Two of these moving arms in each pole of a circuit breaker part after the main contacts and take the arc, up to 16.75 kA each for about 10 ms; 12,000 are needed a year. Measured from its 6 mm pivot pin, up along the arm and forward to the operator, a 6 mm stop pin is centred 30.3 mm up and 10.2 mm behind at rest, a 5.6 mm spring presses the front 28 mm up with at most about 78 N, and a 6 × 12 × 3 mm tip 103 mm up meets its partner on a plane 9 mm behind the pivot, the arm yielding up to 4.8°. Two 16 mm² leads end 12 mm below the pivot, neighbouring fingers leave a gap of 6.2 mm, and with the contacts open the last arc splitter, notched at least 14 mm wide, lies 113 mm up and 32 mm forward.

The arm is a conductor, a lever and a guide for the arc, all in one plane, so I blank it from 6 mm copper strip. That fits the 6.2 mm gap, and 12,000 a year repay the die. The pivot is then reamed to 6.25 mm so that the arm turns freely.

**Section.** The arm is 16 mm deep at the pivot, which leaves (16 − 6.25) × 6 = 58.5 mm² for the current from the leads. A fault gives 286 A/mm² and about 0.0175 × 286² × 0.01/3.45 = 4 K.

**Rear edge.** It lies 7.2 mm behind the pivot where it meets the stop pin. Towards the tip it steps to 6 mm, so that the 3 mm tip closes on the 9 mm plane.

**Spring seat.** A notch 1.6 mm deep keeps the spring from walking along the edge. At 78 N it presses the tip with 78 × 28/103 ≈ 21 N.

**Horn.** The end turns forward to 32 mm, level with the last splitter, so the arc can run along it off the tip.

The part in OpenSCAD (millimetres):

```openscad
// Arcing arm, lying on its side: the origin is the pivot's centre, x runs up along the arm and y forward to the operator.

$fn = 96;

FINGER_T = 6;
FINGER_H = 16;
FINGER_TAIL = 12;
ARM_REACH = 103;
SPRING_REACH = 28;
ARM_SEAT = 1.6;
HORN_H = 32;
// degrees of overtravel, with an allowance for the play and give of the drive; the arcing arm touches first
MAIN_DROP = 3.2;
ARM_DROP = 4.8;
RUNNER_T = 2;
FINGER_PIN = [8, -25];
STOP_REACH = 30;
DOWEL = 6;
FINGER_PLAY = 0.25;
STOP_PIN = FINGER_PIN + turned([STOP_REACH, -(FINGER_H + DOWEL) / 2], -MAIN_DROP);

function turned(point, angle) = [
    point.x * cos(angle) - point.y * sin(angle),
    point.x * sin(angle) + point.y * cos(angle)
];

// The points of an arc of radius r that rounds corner p between a and b.
function rounded(a, p, b, r) =
    let (
        u = (p - a) / norm(p - a),
        v = (b - p) / norm(b - p),
        side = sign(cross(u, v)),
        turn = acos(u * v),
        start = p - u * r * tan(turn / 2),
        centre = start + side * r * [-u.y, u.x],
        from = atan2(u.y, u.x) - side * 90,
        steps = max(4, ceil($fn * turn / 360))
    )
    [for (i = [0:steps])
        let (w = from + side * turn * i / steps)
        centre + r * [cos(w), sin(w)]];

function xy(c) = [c[0], c[1]];

// A face through corners [x, y] or [x, y, radius].
module outline(corners) {
    n = len(corners);
    polygon([
        for (i = [0:n - 1])
            let (c = corners[i])
            each len(c) == 3
                ? rounded(xy(corners[(i + n - 1) % n]), xy(c), xy(corners[(i + 1) % n]), c[2])
                : [c]
    ]);
}

function spring_seat(depth) = [
    [SPRING_REACH + 6, EDGE, 2],
    [SPRING_REACH + 3.6, EDGE - depth, 1],
    [SPRING_REACH - 3.6, EDGE - depth, 1],
    [SPRING_REACH - 6, EDGE, 2]
];

EDGE = FINGER_H / 2;
TAIL = [[-FINGER_TAIL, EDGE, 1], [-FINGER_TAIL, -EDGE, 1]];
ARM_BACK = turned(STOP_PIN - FINGER_PIN, ARM_DROP).y + DOWEL / 2;
ARM_FACE = RUNNER_T - EDGE;
// leads the arc to the last splitter
HORN = [
    [ARM_REACH + 12, EDGE, 12],
    [ARM_REACH + 14, HORN_H, 3],
    [ARM_REACH + 6, HORN_H, 3],
    [ARM_REACH - 2, EDGE, 6]
];
ARM = concat(
    TAIL,
    [
        [12, -EDGE],
        [20, ARM_BACK],
        [50, ARM_BACK],
        [66, ARM_FACE],
        [ARM_REACH + 8, ARM_FACE, 2]
    ],
    HORN,
    spring_seat(ARM_SEAT)
);

linear_extrude(height = FINGER_T)
    difference() {
        outline(ARM);
        circle(d = DOWEL + FINGER_PLAY);
    }
```
